Inside a robot's wrist, a short hollow shaft must take the fifth axis's drive from a long shaft and pass it to a mitre gear. A second shaft, 19 mm thick, runs through it. Distances start at the point where the mitre gears' axes cross.

- Mitre gear: bore 35 with a low keyway 10 wide, from 37.5 to 61, then a 1 mm shim.
- Two ball bearings, 45 × 75 × 16, at 100 to 116 and 183 to 199.
- For the inner shaft: a needle bearing 17 × 23 × 12 at 39 to 51, and a ball bearing 17 × 26 × 5 at 203 to 208, which must be held both ways.
- Drive shaft: external spline, module 1, 32 teeth, at 244 to 261. It plugs in and slides.
- From 207 on, a sleeve of 42 bore surrounds the part.

Peak torque is 47 N m, at 1,785 rpm, in grease. We build 150 wrists a year.

Everything sits on one axis, inside and out, so the stub is turned and drilled from both ends in 42CrMo4. The keyseat is milled. The spline is shaped, because a broach would have to pass right through, and the 21 bore stops it.

Outside, 35 carries the gear, and a 43 shoulder at 62 backs its shim. The bearing seats are 45, with a 52 shoulder between them to set their distance. The tail is 40, which clears the sleeve by 1.

Inside, the needle cup is pressed into the front. The 21 bore behind it clears the inner shaft by 1 and ends in a shoulder at 203. The ball bearing rests there, and a snap ring in a 27 groove holds its other side.

The internal spline runs from 242 to 260 and starts at a 35 groove, 4 long, where the shaper's cutter runs out. The wall is 2.5 there, and 47 N m makes about 9 MPa in shear.

The model, in build123d:

```python
"""Tilt stub."""

import math
from typing import NamedTuple
from build123d import *

SEAT = 0.01
BOND = 0.03


class Reducer(NamedTuple):
    """A cycloidal reducer, about the face of its case's flange; the output lies toward +z."""
    flange_d: float
    flange_t: float
    body_d: float
    body_l: float
    output_d: float
    output_z: float
    bore: float
    ratio: float


R4 = Reducer(208, 14, 160, 39, 150, 34, 50, 54)
BACKLASH = 0.06
R4_FACE = 233
STUB_BEARING_X = 100


class Mitre(NamedTuple):
    """A stock mitre gear, rebored."""
    module: float
    teeth: int
    face: float
    bore: float
    key: float
    hub: float
    toe: float
    back: float


SMALL_MITRE, BIG_MITRE = Mitre(2, 22, 10, 15, 5, 26, 16.5, 37), Mitre(2.5, 26, 10.5, 35, 10, 50, 28.5, 62)  # at peak torque they pass 27 and 47 N m


class Coupling(NamedTuple):
    """A greased involute spline, centred on its flanks, on which the wrist plugs into a drive shaft. male and female: from and to, from the wrist centre."""
    module: float
    teeth: int
    male: tuple
    female: tuple

    @property
    def tip(self):
        return round(self.module * (self.teeth + 1.5), 1)

    @property
    def bore(self):
        return round(self.module * (self.teeth - 1.5), 1)

    @property
    def neck(self):
        return math.floor(self.module * (self.teeth - 2.5))


MIDDLE_SPLINE = Coupling(1, 32, (244, 261), (242, 260))
BROACH_RUN = 4  # run-out of the shaper's cutter
LIP_CONE = 20
PIN_D = 40
TRUNNION_D = 35
KEYWAY = {4: (4, 2.5, 1.8), 5: (5, 3, 2.3), 6: (6, 3.5, 2.8), 10: (8, 5, 3.3)}  # DIN 6885: height, depth in the shaft, in the hub
LOW_KEYWAY = (6, 3.7, 2.4)  # the same of a 10 wide key to DIN 6885-3, for a thin hub
BEARING = {6009: (45, 75, 16), 6011: (55, 90, 18), 6201: (12, 32, 10), 6202: (15, 35, 11), 6803: (17, 26, 5), 6807: (35, 47, 7), 6813: (65, 85, 10)}
SNAP_RING = (26, 1.2, 27, 1.7)  # for a bore: bore, thickness, groove, width
DRILL_POINT = 0.3  # height of a 118 degree point, per mm of diameter


class Needles(NamedTuple):
    """A drawn cup needle bearing. seal: the width of the lip seal at its +z end."""
    bore: int
    d: int
    length: int
    needle: float
    count: int
    seal: float = 0


NEEDLES = {"Needle": Needles(17, 23, 12, 2, 22), "Eye": Needles(PIN_D, 47, 18, 2.5, 36, 2), "Trunnion": Needles(TRUNNION_D, 42, 18, 2.5, 32, 2)}
X, Y, Z = Vector(1, 0, 0), Vector(0, 1, 0), Vector(0, 0, 1)
HERE = Location()


def frame(at, up=Z, spin=0):
    """A place whose z points along up."""
    up = Vector(up).normalized()
    side = X if abs(up.X) < 0.9 else Y
    return Location(Plane(at, x_dir=side - up * side.dot(up), z_dir=up)) * Rotation(0, 0, spin)


def lifted(place, z):
    return place * Pos(0, 0, z)


def polar(r, angle):
    return r * math.cos(math.radians(angle)), r * math.sin(math.radians(angle))


def outline(corners):
    """A face through (x, y) or (x, y, corner radius)."""
    area = sum(a[0] * b[1] - a[1] * b[0] for a, b in zip(corners, [*corners[1:], corners[0]]))
    corners = corners if area > 0 else corners[::-1]
    points, turns = [Vector(*c[:2]) for c in corners], []
    for k, (p, c) in enumerate(zip(points, corners)):
        back, on = (points[k - 1] - p).normalized(), (points[(k + 1) % len(points)] - p).normalized()
        r, half = (*c, 0)[2], math.radians(back.get_angle(on)) / 2
        turns.append((p + back * r / math.tan(half), p + (back + on).normalized() * (r / math.sin(half) - r), p + on * r / math.tan(half)) if r else (p, p))
    edges = []
    for turn, following in zip(turns, [*turns[1:], turns[0]]):
        edges += [Edge.make_three_point_arc(*turn)] if len(turn) == 3 else []
        edges.append(Edge.make_line(turn[-1], following[0]))
    return Face(Wire(edges))


def slot(length, width, angle=0):
    x, r = (length - width) / 2, width / 2
    sides = [e for k in (1, -1) for e in (Edge.make_three_point_arc((k * x, -k * r), (k * (x + r), 0), (k * x, k * r)), Edge.make_line((k * x, k * r), (-k * x, k * r)))]
    return Face(Wire(sides)).rotate(Axis.Z, angle)


def prism(face, place, height, edge=0, ends=(0, -1)):
    """The face drawn along the place's z, its end edges rounded."""
    solid = Solid.extrude(face, Z * height)
    if edge:
        solid = solid.fillet(edge, [e for k in ends for e in solid.edges().group_by(Axis.Z)[k]])
    return solid.moved(place)


def spun(corners, place=HERE):
    """A section of (radius, z) or (radius, z, corner radius) about the place's z."""
    return Solid.revolve(outline(corners).rotate(Axis.X, 90), 360, Axis.Z).moved(place)


def rod(d, z0, z1, place=HERE):
    return Solid.make_cylinder(d / 2, abs(z1 - z0)).moved(lifted(place, min(z0, z1)))


class Turned(NamedTuple):
    """A turned shape: from start, each (diameter, z) runs up to that z. A bore of 0 is solid."""
    start: float
    outside: list
    inside: list = ()
    chamfer: float = 0.5
    bore_chamfer: float = 0  # if it differs
    cones: dict = {}  # by z: the diameter from which a lead-in for a seal's lip rises

    def contour(self, inner=False):
        """(radius, z) from end to end, with a chamfer on each outer corner."""
        steps, way, size = (self.inside, -1, self.bore_chamfer or self.chamfer) if inner else (self.outside, 1, self.chamfer)
        points, z0 = [], self.start
        for k, (d, z1) in enumerate(steps):
            c0, c1 = (size * (d > 0 and (not 0 <= j < len(steps) or way * (d - steps[j][0]) > 2.2 * size)) for j in (k - 1, k + 1))
            (c0, l0), (c1, l1) = (((d - self.cones[z]) / 2, round((d - self.cones[z]) / 2 / math.tan(math.radians(LIP_CONE)), 1)) if c and not inner and z in self.cones else (c, c) for c, z in ((c0, z0), (c1, z1)))
            points += [(round(r, 4), z) for r, z in ((d / 2 - way * c0, z0), (d / 2, z0 + l0), (d / 2, z1 - l1), (d / 2 - way * c1, z1))]
            z0 = z1
        return list(dict.fromkeys(points)) or [(0, self.start), (0, self.outside[-1][1])]


def revolved(shape):
    """Adds a turned shape to the part."""
    for inner, mode in ((False, Mode.ADD), (True, Mode.SUBTRACT)):
        runs, run = [], []
        for r, z in [*shape.contour(inner), (0, None)]:
            runs, run = (runs, run + [(r, z)]) if r else (runs + [run] * bool(run), [])
        for run in runs:
            revolve(Plane.XZ * outline([(0, run[0][1]), *run, (0, run[-1][1])]), Axis.Z, mode=mode)


class Drilled(NamedTuple):
    """A hole. pitch: tapped to its depth; sink: a counterbore (diameter, depth); on: drilled so much further, as a passage."""
    at: Location
    d: float
    depth: float
    pitch: float = 0
    sink: tuple = ()
    reamed: bool = False
    on: float = 0

    @property
    def drill(self):
        """The drill's diameter, and the depth of its full diameter."""
        if self.pitch:
            return round(self.d - self.pitch + 0.01, 1), self.depth + 2 * self.pitch + self.on
        return (self.d - 0.2, self.depth + 0.5) if self.reamed else (self.d, self.depth)

    def tool(self):
        d, depth = self.drill
        mouth = [(self.sink[0] / 2, 0), (self.sink[0] / 2, -self.sink[1]), (self.d / 2, -self.sink[1])] if self.sink else [(self.d / 2, 0)]
        return spun(list(dict.fromkeys([(0, 0), *mouth, (self.d / 2, -self.depth), (d / 2, -self.depth), (d / 2, -depth), (0, -depth - DRILL_POINT * d)])), self.at)


class Keyseat(NamedTuple):
    """The seat of a DIN 6885 A key in a shaft along z, on its +x side."""
    shaft_d: float
    z: float
    width: float
    length: float
    low: bool = False

    @property
    def form(self):
        return LOW_KEYWAY if self.low else KEYWAY[self.width]

    @property
    def at(self):
        return frame((self.shaft_d / 2 - self.form[1], 0, self.z), X, 90)

    def tool(self):
        return prism(slot(self.length, self.width), self.at, self.form[0])


class Recess(NamedTuple):
    """A turned groove along z, round a shaft or in its bore."""
    d: float
    z0: float
    z1: float
    inside: bool = False

    def tool(self):
        return rod(*self[:3]) if self.inside else spun([(self.d / 2, self.z0), (self.d, self.z0), (self.d, self.z1), (self.d / 2, self.z1)])


def machine(features):
    """Cuts faces and seats, then the holes, from the part."""
    for drilled in (False, True):
        if tools := [f.tool() for f in features if isinstance(f, Drilled) == drilled]:
            add(tools, mode=Mode.SUBTRACT)


def involute(teeth, module, r, backlash=BACKLASH):
    """Half the angle that a tooth spans at radius r."""
    pitch_r, pressure = teeth * module / 2, math.radians(20)
    there = math.acos(min(pitch_r * math.cos(pressure) / r, 1))
    return (math.pi - backlash) * module / 4 / pitch_r + math.tan(pressure) - pressure - math.tan(there) + there


def toothed(teeth, module, backlash=BACKLASH):
    """The outline of an involute spur gear; a tooth lies on +x."""
    r = teeth * module / 2
    flank = [(r + h * module, math.degrees(involute(teeth, module, r + h * module, backlash))) for h in (-0.95, -0.5, 0, 0.5, 1)]
    root, step = (r - 1.25 * module, flank[0][1] + math.degrees((0.22 if teeth < 80 else 0.18) * module / r)), 360 / teeth
    edges = []
    for a in (k * step for k in range(teeth)):
        rising, falling = ([Vector(polar(at, a + way * half)) for at, half in flank[::-way]] for way in (-1, 1))
        gap = [falling[-1], polar(root[0], a + root[1]), polar(root[0], a + step - root[1]), polar(flank[0][0], a + step - flank[0][1])]
        edges += [Edge.make_spline(rising), Edge.make_three_point_arc(rising[-1], polar(r + module, a), falling[0]), Edge.make_spline(falling), *map(Edge.make_line, gap, gap[1:])]
    return Face(Wire(edges))


WRIST_SEAT = R4_FACE - R4.output_z
BIG_MITRE_KEY, SMALL_MITRE_KEY = Keyseat(BIG_MITRE.bore, 50, BIG_MITRE.key, 22, True), Keyseat(SMALL_MITRE.bore, 26.5, SMALL_MITRE.key, 18)
STUB_FRONT = 38
ROLL_BEARING_X = 203
SNAP_X, STUB_END = ROLL_BEARING_X + BEARING[6803][2], MIDDLE_SPLINE.female[1]
TILT_STUB = Turned(STUB_FRONT, [(BIG_MITRE.bore, BIG_MITRE.back), (43, STUB_BEARING_X - 2), (BEARING[6009][0] + SEAT, STUB_BEARING_X + BEARING[6009][2]), (52, WRIST_SEAT - BEARING[6009][2]), (BEARING[6009][0] + SEAT, WRIST_SEAT + 1), (40, STUB_END)],
                   [(NEEDLES["Needle"].d - SEAT, STUB_FRONT + NEEDLES["Needle"].length + 1), (21, ROLL_BEARING_X), (BEARING[6803][1] + BOND, SNAP_X + 5), (MIDDLE_SPLINE.bore, STUB_END)])
TILT_RECESSES = [Recess(SNAP_RING[2], SNAP_X, SNAP_X + SNAP_RING[1] + 0.1, True), Recess(MIDDLE_SPLINE.tip + 1.5, MIDDLE_SPLINE.female[0] - BROACH_RUN, MIDDLE_SPLINE.female[0], True)]
KEYSEATS = {
    "Outer shaft": [Keyseat(55, 21, 6, 18)], "Middle shaft": [Keyseat(35, 16.5, 6, 18)], "Inner shaft": [Keyseat(15, 13.5, 5, 18)],
    "Tilt stub": [BIG_MITRE_KEY], "Reducer 5 input": [BIG_MITRE_KEY], "Roll stub": [SMALL_MITRE_KEY], "Reducer 6 input": [SMALL_MITRE_KEY], "Cross shaft": [SMALL_MITRE_KEY],
}


def female_spline(spline, z0, z1):
    extrude(Pos(0, 0, z0) * toothed(spline.teeth, spline.module, 0), z1 - z0, dir=Z, mode=Mode.SUBTRACT)


with BuildPart() as stub:
    revolved(TILT_STUB)
    machine([*KEYSEATS["Tilt stub"], *TILT_RECESSES])
    female_spline(MIDDLE_SPLINE, MIDDLE_SPLINE.female[0] - 1, STUB_END + 1)

result = stub.part
```
